- Six posts in a transformer's wiring compartment: four carry an insulating terminal board, two carry cable clips. That makes 1800 a year, all alike.
- Datum: the front face of the bulkhead, a 2 mm mild steel sheet with resin behind it. It must not be pierced.
- The board's back lies 45 mm in front of that face, and so do the clips. The board is 10 mm thick.
- Board screws: M6 x 20, through the board and 3.1 mm of washers. Clip screws: M6 x 12, through 4.6 mm of clip and washer. All go in from the front.
- Wire screws on the board are tightened to 11 N m. At worst the two lower posts, 100 mm apart, resist that alone: 110 N each, sideways.
- Damp air, no direct rain.

Because resin stands behind the sheet, nothing may pass through it. Each post is therefore welded on all round at its foot and has a blind thread in its front end. S235 bar welds readily to the bulkhead, and turning suits a plain round part of which we need 1800 a year.

The length is 45 mm, straight from the board's position. The diameter is 14 mm, which leaves a ring about 3.5 mm wide round the thread for the board to sit on. Bending doesn't decide it: 110 N at the board's middle, 50 mm out, gives 110 x 50 / 269 = 20 MPa at the foot.

The M6 thread is 12 mm deep in a hole 16 mm deep. The board screws enter 6.9 mm and the clip screws 7.4, both more than one diameter, and neither reaches the thread's end. Both ends have a 0.5 mm chamfer.

The model, in build123d:

```python
"""Standoff."""

from build123d import *

M5, M6, M8, M10, M12, M16 = 5, 6, 8, 10, 12, 16
STANDOFF_D = 14
STANDOFF_L = 45
STANDOFF_THREAD = 12
STANDOFF_DRILL = 16
STANDOFF_CHAMFER = 0.5
PITCH = {M5: 0.8, M6: 1, M8: 1.25, M10: 1.5, M12: 1.75, M16: 2}
ON_BASE = (Align.CENTER, Align.CENTER, Align.MIN)
length = STANDOFF_L

with BuildPart() as post:
    Cylinder(STANDOFF_D / 2, length, align=ON_BASE)
    chamfer(post.edges().filter_by(GeomType.CIRCLE), STANDOFF_CHAMFER)
    with Locations((0, 0, length)):
        Hole(M6 / 2, STANDOFF_THREAD)
        Hole((M6 - PITCH[M6]) / 2, STANDOFF_DRILL)

result = post.part
```
